Two end cells of a four-cell battery pack each need a conductor from the terminal up to the circuit board. The pack feeds a walking exoskeleton. Heights are from the terminals' face.

- Weld to an 18650 cell's end; the positive button is 6.6 mm across, its middle 3 mm outward from the board's slot.
- An insulating plate lies 0.2 mm above the terminals, with a window of 2.4 × 7 mm under the slot.
- Solder into a slot of 0.8 × 6.8 mm; the board lies from 3.2 to 4.8 mm.
- Carry up to 22 A, for 2 s at a time.
- Drops and shaking must not tear weld or joint.
- Four per product, 20,000 a year.

The plate's height leaves exactly 0.2 mm for metal on the terminal, so this is strip of that thickness. Steel spot-welds easily to a steel can, where copper would lead the weld's heat away. Nickel plating on the strip helps the solder. A progressive tool cuts and bends it.

It is a plain L, 6 mm wide. The section of 1.2 mm² and about 6 mm of path give some 0.7 mΩ, so 22 A makes 0.3 W for the two seconds, which is harmless.

The foot is 6.2 mm long and covers the middle of the button, with room for a pair of weld spots. The leg rises to 5.8 mm and so stands 1 mm out of the board for a good fillet of solder. In the slot it has 0.4 mm at each edge, which takes up the cells' tolerance. The bend has an inside radius of 0.2 mm, one thickness.

CAD program (build123d, mm):

```python
"""Cell tab. Welded on an end cell; its leg is soldered in a slot of the board. Nickel-plated like the links that join the cells, and as thick (LINK's last value)"""

import math
from build123d import *

LINK = (26, 7, 0.2)
TAB = (6, 6.2, 5.8)


def sin(a):
    return math.sin(math.radians(a))


def cos(a):
    return math.cos(math.radians(a))


def tan(a):
    return math.tan(math.radians(a))


def polar(r, a):
    return r * cos(a), r * sin(a)


def outline(corners):
    """A face through corners (x, y) or (x, y, radius)."""
    points, ends, edges = [Vector(c[0], c[1]) for c in corners], [], []
    for k, c in enumerate(corners):
        p, r = points[k], c[2] if len(c) > 2 else 0
        a, b = (points[k - 1] - p).normalized(), (points[(k + 1) % len(points)] - p).normalized()
        half = a.get_angle(b) / 2
        ends.append((p + a * r / tan(half), p + (a + b).normalized() * (r / sin(half) - r), p + b * r / tan(half)) if r else (p, None, p))
    for k, (first, middle, last) in enumerate(ends):
        if middle is not None:
            edges.append(Edge.make_three_point_arc(first, middle, last))
        edges.append(Edge.make_line(last, ends[(k + 1) % len(ends)][0]))
    face = Face(Wire(edges))
    return face if face.normal_at().Z > 0 else -face


def prism(corners, z0, z1, taper=0, on=Plane.XY):
    """An outline drawn from z0 to z1, narrowing by taper degrees."""
    face = corners if isinstance(corners, Face) else outline(corners)
    with BuildPart() as part:
        extrude(on.offset(z0) * face, amount=abs(z1 - z0), dir=on.z_dir * math.copysign(1, z1 - z0), taper=taper)
    return part.part.solid()


def track(start, heading, run):
    """A path of straights (length) and bends (radius, degrees to the left), as legs (start, heading, length, turn)."""
    legs, p = [], Vector(*start)
    for item in run:
        length, turn = (item[0] * abs(math.radians(item[1])), item[1]) if isinstance(item, tuple) else (item, 0)
        legs.append((p, heading, length, turn))
        p, heading = spot(legs[-1:], length)
    return legs


def spot(legs, s, left=0):
    """Place and heading s along a track, and so far to its left."""
    for k, (p, heading, length, turn) in enumerate(legs):
        if s <= length or k == len(legs) - 1:
            swept = turn * s / length
            chord = 2 * length / math.radians(turn) * sin(swept / 2) if turn else s
            return p + Vector(*polar(chord, heading + swept / 2)) + Vector(*polar(left, heading + swept + 90)), heading + swept
        s -= length


def span(legs):
    return sum(leg[2] for leg in legs)


def beside(legs, left, s0=0, s1=None):
    """The track that runs to the left of another, between two of its places."""
    out, s = [], 0
    for _, _, length, turn in legs:
        a, b = max(s, s0), min(s + length, span(legs) if s1 is None else s1)
        if b - a > 1e-6:
            swept = turn * (b - a) / length
            out.append((*spot(legs, a, left), b - a - left * math.radians(swept), swept))
        s += length
    return out


def edges_of(legs):
    ends = [[spot([leg], leg[2] * f)[0] for f in (0, 0.5, 1)] for leg in legs]
    return [Edge.make_three_point_arc(*e) if leg[3] else Edge.make_line(e[0], e[2]) for leg, e in zip(legs, ends)]


def band(legs, right, left):
    """The face between two tracks beside this one."""
    a, b = edges_of(beside(legs, right)), edges_of(beside(legs, left))
    caps = [Edge.make_line(spot(legs, s, right)[0], spot(legs, s, left)[0]) for s in (0, span(legs))]
    face = Face(Wire([*a, caps[1], *reversed(b), caps[0]]))
    return face if face.normal_at().Z > 0 else -face


PROFILE = Plane((0, 0, 0), x_dir=(1, 0, 0), z_dir=(0, -1, 0))

t = LINK[2]
with BuildPart() as part:
    legs = track((TAB[1] / 2, t / 2), 180, [TAB[1] - 2 * t, (1.5 * t, -90), TAB[2] - 2 * t])
    add(prism(band(legs, -t / 2, t / 2), -TAB[0] / 2, TAB[0] / 2, on=PROFILE))

result = part.part
```
